The drone's extinguisher hangs from this part by a 76 mm flange, 9 mm thick, on a 40 mm neck. Datum: the extinguisher's axis, at the flat underside of the tray above; x to the nose.

The crew slides the flange in from the nose until it is centred. A 6 mm ball lock pin, 100 mm grip and 107 mm long, must then keep it there and pull out by hand. Watch the surroundings: 12 mm bars run along x at y ±151, 6 mm below the datum, between 18 mm legs at x ±67. The extinguisher's starter socket, 14 mm across, stands at x 66 and reaches up to 11 mm below the datum.

M4 screws come down through the tray at (42, ±44) and (-32, ±44). A hard landing pulls with 800 N. Powder and grit get everywhere. 60 a year.

A T-shaped slot, open to the nose and round at the back, lets the flange slide in and stop on centre without any aiming. It is 76.4 mm wide and 9.4 mm deep, with flared mouths. The neck's slot, 41.4 mm, also gives the starter socket its room.

The block is 14 mm high, so the lips are 4.6 mm thick. With 400 N a side at the lip's edge, 400 x 17.5 / (76 x 4.6² / 6) gives 26 MPa. Milled 6061-T6 is ample, and hard anodising resists the sliding.

The pin passes 0.3 mm in front of the flange. Set straight across, it could not be drawn: its 107 mm would run into the bar. It is slanted 20°, so that it comes out ahead of the leg. Two flats square to it, 99.5 mm apart, suit its 100 mm grip. They give its shoulder and balls a true seat, and the drill a square start.

The model, in build123d:

```python
"""Module shoe. z = 0 lies under the carrier. The flange rides on the lips, stops in the round end, and is kept in by a pin."""

from build123d import *

LOCK_PIN_D = 6
LOCK_PIN_HOLE = 6.1
LOCK_PIN_PLAY = 0.3
MODULE_FLANGE_D = 76
MODULE_FLANGE_T = 9
MODULE_NECK_D = 40
SHOE_X, SHOE_W, SHOE_H, SHOE_CORNER, SHOE_PLAY, SHOE_LEAD = (-46, 70), 99, 14, 12, 0.4, 3  # the module's flange slides in from the nose
SHOE_SEAT = MODULE_FLANGE_T + SHOE_PLAY
SHOE_SCREWS = [(x, s * 44) for x in (42, -32) for s in (1, -1)]
MODULE_PIN_R, MODULE_PIN_DROP = MODULE_FLANGE_D / 2 + LOCK_PIN_PLAY + LOCK_PIN_D / 2, 5.5
MODULE_PIN_SLANT, MODULE_PIN_FACE, MODULE_PIN_GRIP = 20, 65, 100  # slanted, so that it pulls out past the leg
MODULE_PIN_SPAN = MODULE_PIN_GRIP - 0.5  # between the shoe's two flats
SHOE_NOTCH, SHOE_NOTCH_R, SHOE_LAND = 30, 7.5, 6  # its floor is the far flat, on which the drill starts and the pin's balls bear
DOWN = (Align.CENTER, Align.CENTER, Align.MAX)
MODULE_PIN = Rot(0, 0, MODULE_PIN_SLANT) * Pos(MODULE_PIN_R, -MODULE_PIN_FACE, -MODULE_PIN_DROP) * Rot(90, 0, 0)  # on the shoe, z outward from the face for its shoulder

back, front = SHOE_X
with BuildPart() as shoe:
    with BuildSketch():
        with Locations((back, 0)):
            Rectangle(front - back, SHOE_W, align=(Align.MIN, Align.CENTER))
        fillet(vertices().group_by(Axis.X)[0], SHOE_CORNER)
    extrude(amount=-SHOE_H)
    for d, deep in ((MODULE_FLANGE_D, SHOE_SEAT), (MODULE_NECK_D + 1, SHOE_H)):
        with BuildSketch():
            with Locations((front, 0)):
                SlotCenterToCenter(2 * front, d + SHOE_PLAY)
            with Locations([(front, s * (d + SHOE_PLAY) / 2) for s in (1, -1)]):
                RegularPolygon(SHOE_LEAD, 4)  # lead-ins
        extrude(amount=-deep, mode=Mode.SUBTRACT)
    with Locations(SHOE_SCREWS):
        Cylinder(2, SHOE_H, align=DOWN, mode=Mode.SUBTRACT)  # M4
    split(bisect_by=Plane(MODULE_PIN), keep=Keep.BOTTOM)
    with BuildSketch():
        with Locations(Rot(0, 0, MODULE_PIN_SLANT) * Pos(MODULE_PIN_R - SHOE_LAND - SHOE_NOTCH_R, MODULE_PIN_SPAN - MODULE_PIN_FACE)):
            RectangleRounded(SHOE_NOTCH, SHOE_NOTCH, SHOE_NOTCH_R, align=Align.MIN)
    extrude(amount=-SHOE_H, mode=Mode.SUBTRACT)
    with Locations(MODULE_PIN):
        Cylinder(LOCK_PIN_HOLE / 2, MODULE_PIN_GRIP, align=DOWN, mode=Mode.SUBTRACT)

result = shoe.part
```
